We need the sheet from which a small servo motor's stator core is stacked, 39.9 mm high. All sizes are from the shaft's axis.

A ten-pole rotor of 33.2 mm turns inside at up to 4500 rpm. Outside, an aluminium frame with a 56 mm bore is shrunk on; its wall bears no more than 0.03 mm of interference. Twelve coils go on, one to a tooth, each of 46 turns of 0.566 mm wire over a 0.19 mm film. They must be wound tightly in layers, so the winder needs free access to every tooth.

The core passes 3.8 N m to the frame. A radial pin of 2.02 mm, its tip at radius 27.3 mm, keys it. End caps for the coils hold on by pegs 1.95 mm wide, between radii 26.4 and 27.15 mm, one behind each tooth.

The sheets must hold together as a pack before winding. One motor takes 113 of them, which is 4.5 million a year, and a separate end sheet of the same outline and thickness closes the pack.

At 4500 rpm five pole pairs give 375 Hz, so I take 0.35 mm electrical steel to hold down eddy losses. A progressive die stamps and stacks it. Each sheet has twelve half-sheared pegs, 1 mm across, that press into the next one; the end sheet has holes there instead, and no pegs.

Free access decides the shape. The ring is twelve T-shaped segments joined by bridges about 0.5 mm thick, with one open seam. The pack unrolls for winding and closes again, and a small tongue in each joint lines the segments up. The slot mouths can then be only 1.4 mm wide.

The bore is 34 mm, for a gap of 0.4 mm, and the outside 56.03 mm. Teeth are 4.6 mm wide. Half of a tooth's flux turns each way, so the yoke needs 2.3 mm; across a joint, less the hinge's hole, it has about that.

The notches for pin and pegs are 2.05 mm wide and sit behind the teeth, where the yoke carries least flux.

CAD program (CadQuery, mm):

```python
"""Stator lamination."""

import math
import cadquery as cq

KEY_PIN_WAY = 2.05
TEETH = 12
STATOR_D, STATOR_BORE, STATOR_GRIP = 56, 34, 0.03  # a light shrink fit, which the frame's wall bears where it is thinnest; the key pin and the resin poured round the coils hold the core when the frame is hot
STATOR_SHEET = 0.35
TOOTH_W, SLOT_FLOOR, SLOT_R = 4.6, 24.3, 0.3
SHOE_W, SHOE_Y, SHOE_ROOT = 7.4, 17.4, 18.1
HINGE_R, HINGE_D, TONGUE = 27.25, 0.6, 0.5
SLIT_W = 0.02  # the joints are lanced and have no width
STATOR_LOCK, STATOR_LOCK_R = (1, 0.2), 25.1  # half-sheared interlocks: diameter and height, and their circle
LOCK_GRIP = 0.02  # an interlock's peg is so much larger than its pit
BACK_NOTCH_Y = 26.35  # floor of a notch behind each tooth, where the yoke carries least flux


def turn(x, y, angle):
    a = math.radians(angle)
    return x * math.cos(a) - y * math.sin(a), x * math.sin(a) + y * math.cos(a)


def clock(radius, angle):
    """A point at that angle from the top."""
    return turn(0, radius, angle)


TOOTH_ANGLES = [360 / TEETH * k for k in range(TEETH)]
HALF_PITCH = 180 / TEETH
JOINT_R = SLOT_FLOOR / math.cos(math.radians(HALF_PITCH))  # where two segments meet at the slot's floor
SLOT_CORNERS = [(SHOE_W / 2, STATOR_BORE / 2 - 1.5), (SHOE_W / 2, SHOE_Y), (TOOTH_W / 2, SHOE_ROOT), (TOOTH_W / 2, SLOT_FLOOR)]
SLOT_HALF = [turn(x, y, HALF_PITCH) for x, y in SLOT_CORNERS]
SLOT_OUTLINE = [*SLOT_HALF, (0, JOINT_R), *[(-x, y) for x, y in SLOT_HALF[::-1]]]  # about the joint's centre line
JOINT_LINE = [(0, JOINT_R - 0.2), (0, JOINT_R + 0.3), (TONGUE, JOINT_R + 0.85), (0, JOINT_R + 1.4), (0, HINGE_R)]  # with tongue and groove
JOINT_ANGLES = [a + HALF_PITCH for a in TOOTH_ANGLES]
SEAM_ANGLE = JOINT_ANGLES[TEETH // 2]
STATOR_LOCKS = [clock(STATOR_LOCK_R, a) for a in TOOTH_ANGLES]


def stator_core(thickness):
    """Twelve T-shaped segments that hang on thin bridges: the pack opens at its seam for winding, and the frame holds it shut."""
    slot = cq.Workplane("XY").polyline(SLOT_OUTLINE).close().extrude(thickness).edges("<X or >X").fillet(SLOT_R)
    slit_outline = [(x + SLIT_W / 2, y) for x, y in JOINT_LINE] + [(x - SLIT_W / 2, y) for x, y in JOINT_LINE[::-1]]
    slit = cq.Workplane("XY").polyline(slit_outline).close().extrude(thickness)
    hinge = cq.Workplane("XY").center(0, HINGE_R).circle(HINGE_D / 2).extrude(thickness)
    joint = slot.union(slit).union(hinge)
    seam = cq.Workplane("XY").center(0, STATOR_D / 2).rect(SLIT_W, STATOR_D - 2 * HINGE_R).extrude(thickness)
    notch = (
        cq.Workplane("XY")
        .center(0, BACK_NOTCH_Y + TOOTH_W / 2)
        .rect(KEY_PIN_WAY, TOOTH_W)
        .extrude(thickness)
        .edges("|Z")
        .fillet(SLOT_R)
    )

    core = cq.Workplane("XY").circle((STATOR_D + STATOR_GRIP) / 2).circle(STATOR_BORE / 2).extrude(thickness)
    for a in JOINT_ANGLES:
        core = core.cut(joint.rotate((0, 0, 0), (0, 0, 1), a))
    core = core.cut(seam.rotate((0, 0, 0), (0, 0, 1), SEAM_ANGLE))
    for a in TOOTH_ANGLES:
        core = core.cut(notch.rotate((0, 0, 0), (0, 0, 1), a))
    return core


thickness = STATOR_SHEET
d, height = STATOR_LOCK

pits = cq.Workplane("XY").pushPoints(STATOR_LOCKS).circle((d - LOCK_GRIP) / 2).extrude(height)
pegs = cq.Workplane("XY").workplane(offset=thickness).pushPoints(STATOR_LOCKS).circle(d / 2).extrude(height)

result = stator_core(thickness).cut(pits).union(pegs)
```
